A hood is wanted over the live welds at the front of a battery module. It must also stop the terminals turning when their screws are tightened to 5.5 N m. Datum: centre of the hood's mouth, z outwards, x along its length, y across it.

- Live parts inside reach x = ±70 and y = ±8.3.
- Three insulating collars pass out through it: 18.5 mm square at x = ±42, 14.5 mm square at x = 0. Their flanges end at z = 16.5.
- An earthed case wall stands at z = 20.1; insulating sheets lie at y = ±14.
- A fixed plastic beam, 2 mm thick, lies in the plane y = 0 and runs out past both ends. Its front edge is at z = 13. It has catches 10 mm high, which start at x = ±78.2 with their back faces at z = 0.

The hood is pushed on from the front, once, and must hold without screws. It has to be flame retardant. 1,200,000 a year.

The hood fills the space it has: 156 x 27.8 mm and 19 mm deep. That leaves 1.1 mm to the case wall. It is moulded in PBT-GF30 V0 with a 2 mm face, 1.6 mm walls and 3 degrees of draft.

The windows are 0.05 mm smaller than the collars, so the hood sits tight on them and takes their torque. Each end wall has three slits, 2.5 mm wide and 16 mm deep. The beam runs through the middle one and stops the hood from turning. At 78 mm from the centre, 5.5 N m becomes only 35 N at each end.

The slits also free two snap arms per end, 5 mm wide. Their barbs stand out 0.9 mm just beyond the mouth and hook 0.7 mm behind the catches. Bending a 16 mm arm that far strains it by 1.5 x 1.6 x 0.7 / 16² = 0.7%, acceptable for a single push. The barbs lie at the mouth, where the mould parts, so it needs no slide.

The part in FreeCAD (millimetres):

```python
"""Tab cover. A hood over the welds, its mouth at z = 0. Tight on the collars, it leads their torque to the beam at both ends."""

import math

import FreeCAD as App
import Part
from FreeCAD import Vector

TAB_Y = 42
TERMINAL_R = 1
POWER_SQ = 14
SENSE_SQ = 10
DRAFT = 1
ROOT_R = 0.5
CRUSH = 0.05
COLLAR_R = 2
COLLAR_OUT = 2.25
COVER_L, COVER_H, COVER_D, COVER_FACE, COVER_WALL, COVER_R, COVER_EDGE, COVER_DRAFT = 156, 27.8, 19, 2, 1.6, 4, 2.5, 3
ARM_W, ARM_L, SLIT, BARB, BARB_L, BARB_LAND, TIP_IN = 5, 16, 2.5, 0.9, 4, 0.6, 0.3
PORTS = [(-TAB_Y, POWER_SQ), (0, SENSE_SQ), (TAB_Y, POWER_SQ)]  # minus, middle, plus


def rounded_rectangle(length, width, radius, z=0):
    x, y = length / 2 - radius, width / 2 - radius
    arcs = []
    for i, (sx, sy) in enumerate([(1, 1), (-1, 1), (-1, -1), (1, -1)]):
        circle = Part.Circle(Vector(sx * x, sy * y, z), Vector(0, 0, 1), radius)
        arcs.append(Part.ArcOfCircle(circle, i * math.pi / 2, (i + 1) * math.pi / 2))
    edges = []
    for i, arc in enumerate(arcs):
        edges.append(arc.toShape())
        edges.append(Part.LineSegment(arc.EndPoint, arcs[(i + 1) % 4].StartPoint).toShape())
    return Part.Wire(edges)


def rectangle(length, width, x, y, z):
    dx, dy = length / 2, width / 2
    return Part.makePolygon([Vector(x - dx, y - dy, z), Vector(x + dx, y - dy, z),
                             Vector(x + dx, y + dy, z), Vector(x - dx, y + dy, z),
                             Vector(x - dx, y - dy, z)])


def square(size, out=0, radius=TERMINAL_R):
    """A terminal's outline, or one that lies so far outside it."""
    return Part.Face(rounded_rectangle(size + 2 * out, size + 2 * out, radius))


def cover_body(inset=0, depth=COVER_D):
    length, width, radius = COVER_L - 2 * inset, COVER_H - 2 * inset, COVER_R - inset
    lean = depth * math.tan(math.radians(COVER_DRAFT))
    body = Part.makeLoft([rounded_rectangle(length, width, radius),
                          rounded_rectangle(length - 2 * lean, width - 2 * lean, radius - lean, depth)], True, True)
    top = [e for e in body.Edges if e.CenterOfMass.z > depth - 0.001]
    return body.makeFillet(COVER_EDGE - inset, top)


end = COVER_L / 2
cover = cover_body().cut(cover_body(COVER_WALL, COVER_D - COVER_FACE))

for y, size in PORTS:
    port = square(size, COLLAR_OUT - CRUSH / 2, COLLAR_R).extrude(Vector(0, 0, COVER_D))
    cover = cover.cut(port.translated(Vector(y, 0, 0)))
reach = POWER_SQ / 2 + COLLAR_OUT
rims = [e for e in cover.Edges
        if abs(e.CenterOfMass.z - (COVER_D - COVER_FACE)) < 0.001
        and abs(e.CenterOfMass.x) < TAB_Y + reach and abs(e.CenterOfMass.y) < reach]
cover = cover.makeChamfer(ROOT_R, rims)

# two snap arms at each end, astride the beam
lean = ARM_L * math.tan(math.radians(DRAFT))
slits = []
for x in (-end, end):
    for y in (-(ARM_W + SLIT), 0, ARM_W + SLIT):
        slits.append(Part.makeLoft([rectangle(4 * COVER_WALL, SLIT, x, y, 0),
                                    rectangle(4 * COVER_WALL - 2 * lean, SLIT - 2 * lean, x, y, ARM_L)], True, True))
cover = cover.cut(slits)

profile = [(end - COVER_WALL, 0), (end - COVER_WALL + TIP_IN, -BARB_L), (end - TIP_IN, -BARB_L),
           (end + BARB, -BARB_LAND), (end + BARB, 0)]
barbs = []
for side in (-1, 1):
    y = side * (ARM_W + SLIT) / 2 - ARM_W / 2
    for hand in (-1, 1):
        points = [Vector(hand * x, y, z) for x, z in profile]
        barbs.append(Part.Face(Part.makePolygon(points + points[:1])).extrude(Vector(0, ARM_W, 0)))
cover = cover.fuse(barbs).removeSplitter()

result = cover
Part.show(result)
```
